Each rotor of a toy quadcopter is driven by a small motor through one fine gear pair, and this part must hold motor and rotor shaft exactly 10.97 mm apart. The datum is the rotor's axis at the frame's joint, with x outboard. Two bushes, 4 mm outside and 2 mm long, have their lower faces at z = -5.5 and 6.5. The motor is 7 mm across, at x = -10.97, with its lower end at z = -7.6; it sheds 2 W. A gear's rim, 19.7 mm across, turns on the rotor's axis below z = -8.05. The frame offers ledges at x = -1, from 10.4 mm out on each side, at z = -1, each with a step 0.9 mm wide from 11 mm out. Above each ledge, a rib of the frame's upper half comes down to z = 0. At x = -23.8 a 1.4 mm screw closes the frame over a 1 mm gap below z = 0. Two 0.6 mm motor leads pass there. Thrust is 0.37 N and rotor torque at most 12 mN m, in damp air. 400,000 a year.

The centre distance decides everything here, so one moulding holds both axes and one tool sets the distance. Glass-filled nylon moves much less with damp and motor heat than plain nylon.

The shaft tube is 5.8 mm across. Its bush seats are 3.97 mm and the motor's seat 6.95 mm, so each is stretched by 0.7 to 0.8%. The bushes stop on shoulders 10 mm apart, which puts their centres 12 mm apart. A lip under the motor's inboard edge supports it, and is cut away where the gear runs. An upright web 0.8 mm thick joins tube and sleeve.

Two lugs rest on the ledges, and their forks straddle the steps with 0.1 mm of play, which fixes the part sideways. The frame's ribs above keep thrust from lifting the lugs, which are 1 mm thick to fill the gap. A 1 mm thick ear reaches inboard to be clamped by the frame's screw, so no screw of its own is needed. A slotted rib on the ear pinches the motor's leads.

The model, in CadQuery:

```python
"""Motor carrier. Shaft tube and motor sleeve, with two forked lugs and a screw ear; the origin is on the rotor's axis at the seam."""

import math
import cadquery as cq

ROTOR_SQUARE = 144
ARM_LENGTH = ROTOR_SQUARE / math.sqrt(2)
DRAFT = 0.6
RIB = 0.9
CLEAR_D = 1.6
POD_SCREW_R = 78
EAR_THICK = 1
CLIP_SLOT = 1.1
CLIP_LEAD = 0.3
MODULE = 0.3
PINION_TEETH = 9
GEAR_TEETH = 64
CENTRE_PLAY = 0.02  # long teeth: the contact ratio is 1.34, and 1.08 with the centres 0.13 further apart
MOTOR_X = -MODULE * (PINION_TEETH + GEAR_TEETH) / 2 - CENTRE_PLAY
MOTOR_D = 7
MOTOR_Z = -7.6
BUSH_PRESS, MOTOR_PRESS = 0.03, 0.05
BUSH_D = 4
BUSH_LENGTH = 2
BUSH_Z = (-5.5, 6.5)
BUSH_PROUD = 0.1
CARRIER_PARTING = -EAR_THICK
TUBE_D, TUBE_BORE, SLEEVE_D, LIP, LIP_R = 5.8, 3.3, 8.7, 0.8, 2.3
WEB, WEB_DEPTH, BEAM_DEPTH = 0.8, 3, 1.5
LUG_X = -1
LUG_WIDTH = 2.8
LUG_T = (9.6, 11.7)
FORK_T = 10.9
FORK_PLAY = 0.1
EAR_X, EAR_WIDTH = POD_SCREW_R - ARM_LENGTH, 3.4
EAR_CLIP_X, EAR_CLIP_HEIGHT = -18.6, 1.4  # it holds the motor's leads upright against the can


def tan(degrees):
    return math.tan(math.radians(degrees))


def turned(profile, x=0):
    """A solid of revolution about z from (radius, height) points."""
    return cq.Workplane("XZ", origin=(x, 0, 0)).polyline(profile).close().revolve(360, (0, 0, 0), (0, 1, 0))


def drafted(d, x, z0, z1):
    """A round body, d across at the parting and narrowing toward both ends."""
    return turned([(0, z0), (d / 2 - (mid - z0) * tan(DRAFT), z0), (d / 2, mid), (d / 2 - (z1 - mid) * tan(DRAFT), z1), (0, z1)], x)


def clip_slot(at, top, depth):
    """The section of a slot that pinches leads, with its mouth flared."""
    half = [(CLIP_SLOT / 2, top - depth), (CLIP_SLOT / 2, top - CLIP_LEAD), (CLIP_SLOT / 2 + 2 * CLIP_LEAD, top + CLIP_LEAD)]
    return [(at + t, z) for t, z in half] + [(at - t, z) for t, z in half[::-1]]


def pair(x, y):
    return [(x, y), (x, -y)]


mid = CARRIER_PARTING
bottom, top = BUSH_Z[0] + BUSH_PROUD, BUSH_Z[1] + BUSH_LENGTH - BUSH_PROUD

tube = drafted(TUBE_D, 0, bottom, top)
sleeve = drafted(SLEEVE_D, MOTOR_X, MOTOR_Z - LIP, 0)
# the lip stays only where the gear doesn't run
sleeve = sleeve.cut(
    cq.Workplane("XY", origin=(MOTOR_X - LIP_R, 0, MOTOR_Z - LIP)).box(SLEEVE_D, 2 * SLEEVE_D, LIP, centered=(False, True, False))
)

plate = cq.Workplane("XY", origin=(0, 0, mid))
lugs = (
    plate.pushPoints(pair(LUG_X, sum(LUG_T) / 2))
    .rect(LUG_WIDTH, LUG_T[1] - LUG_T[0])
    .extrude(EAR_THICK)
    .edges("|Z")
    .fillet(0.3)
)
forks = plate.pushPoints(pair(LUG_X, FORK_T + 1)).rect(RIB + 2 * FORK_PLAY, 2).extrude(EAR_THICK)
ear = plate.center((EAR_X + MOTOR_X) / 2, 0).slot2D(MOTOR_X - EAR_X + EAR_WIDTH, EAR_WIDTH).extrude(EAR_THICK)

web = cq.Workplane("XY", origin=(MOTOR_X, 0, mid - WEB_DEPTH)).box(-MOTOR_X, WEB, WEB_DEPTH - mid, centered=(False, True, False))
beam = cq.Workplane("XY", origin=(LUG_X, 0, mid - BEAM_DEPTH)).box(
    WEB, 2 * (LUG_T[0] + 0.4), BEAM_DEPTH - mid, centered=(True, True, False)
)

clip = (
    cq.Workplane("XY", origin=(EAR_CLIP_X, 0, 0))
    .box(RIB, EAR_WIDTH, EAR_CLIP_HEIGHT, centered=(True, True, False))
    .cut(
        cq.Workplane("YZ", origin=(EAR_CLIP_X, 0, 0))
        .polyline(clip_slot(0, EAR_CLIP_HEIGHT, EAR_CLIP_HEIGHT))
        .close()
        .extrude(RIB, both=True)
    )
)

# bores, with a chamfer at each mouth
seat_r = (BUSH_D - BUSH_PRESS) / 2
motor_r = (MOTOR_D - MOTOR_PRESS) / 2
z0, z1 = BUSH_Z[0] + BUSH_LENGTH, BUSH_Z[1]
shaft_bore = turned([
    (0, bottom),
    (seat_r + 0.2, bottom),
    (seat_r, bottom + 0.2),
    (seat_r, z0),
    (TUBE_BORE / 2, z0),
    (TUBE_BORE / 2 + (z1 - z0) * tan(DRAFT), z1),
    (seat_r, z1),
    (seat_r, top - 0.2),
    (seat_r + 0.2, top),
    (0, top),
])
motor_bore = turned([(0, MOTOR_Z), (motor_r, MOTOR_Z), (motor_r, -0.3), (motor_r + 0.3, 0), (0, 0)], MOTOR_X)
screw_hole = plate.center(EAR_X, 0).circle(CLEAR_D / 2).extrude(EAR_THICK)

result = (
    tube.union(sleeve)
    .union(lugs.cut(forks))
    .union(ear)
    .union(web)
    .union(beam)
    .union(clip)
    .cut(screw_hole)
    .cut(shaft_bore)
    .cut(motor_bore)
)
```
